An air cylinder flips the tool of a take-out robot through a short link, and this piece joins the cylinder's rod to the link; 300 are needed a year. The rod ends in a shoulder with an M8 stud 12 mm long, and the link's eye, 8 mm thick and 13 mm across, must turn on a 6 mm pin, 16 mm long, centred 27 mm below that shoulder. The rod pushes with 616 N and moves 38 mm, drawing the piece up into a round hole of 24 mm, while the link tilts up to 10°.

The 24 mm hole sets the outside. A 16 mm square bar measures 22.6 mm across its corners, so it passes with 0.7 mm all round, and the bar's own faces need no machining. The piece is sawn 34 mm long from C45, then slotted, tapped, reamed and blackened.

The slot is 8.4 mm wide for the 8 mm link and leaves two cheeks of 3.8 mm. Pin pressure on them is 616 / (2 x 3.8 x 6) = 13.5 MPa, low for this steel. The cross hole is reamed to 5.98 mm, so the pin is a press fit and the link turns on it.

The slot's floor is 9 mm above the pin. The link's eye reaches 6.5 mm, so it can tilt without touching. The M8 thread runs 18 mm, right through to the slot, which gives the 12 mm stud its full length.

The model, in CadQuery:

```python
"""Wrist clevis."""

import cadquery as cq

PRESS = -0.02
LEAD_IN = 0.4
WRIST_LINK_T = 8
CLEVIS_PIN = 27

clevis = (
    cq.Workplane("XY")
    .rect(16, 16)
    .extrude(-CLEVIS_PIN - 7)
)
slot = (
    cq.Workplane("XY", origin=(0, 0, 9 - CLEVIS_PIN))
    .rect(16, WRIST_LINK_T + 0.4)
    .extrude(-50 - (9 - CLEVIS_PIN))
)
clevis = clevis.cut(slot)
clevis = clevis.faces(">Z").workplane(origin=(0, 0, 0)).hole(8, CLEVIS_PIN - 9)

# A reamed or bored seat, chamfered at its mouth.
clevis = (
    clevis.faces("<Y")
    .workplane(origin=(0, -8, -CLEVIS_PIN))
    .hole(6 + PRESS)
    .faces("<Y")
    .edges("%CIRCLE")
    .chamfer(LEAD_IN)
)

result = clevis
```
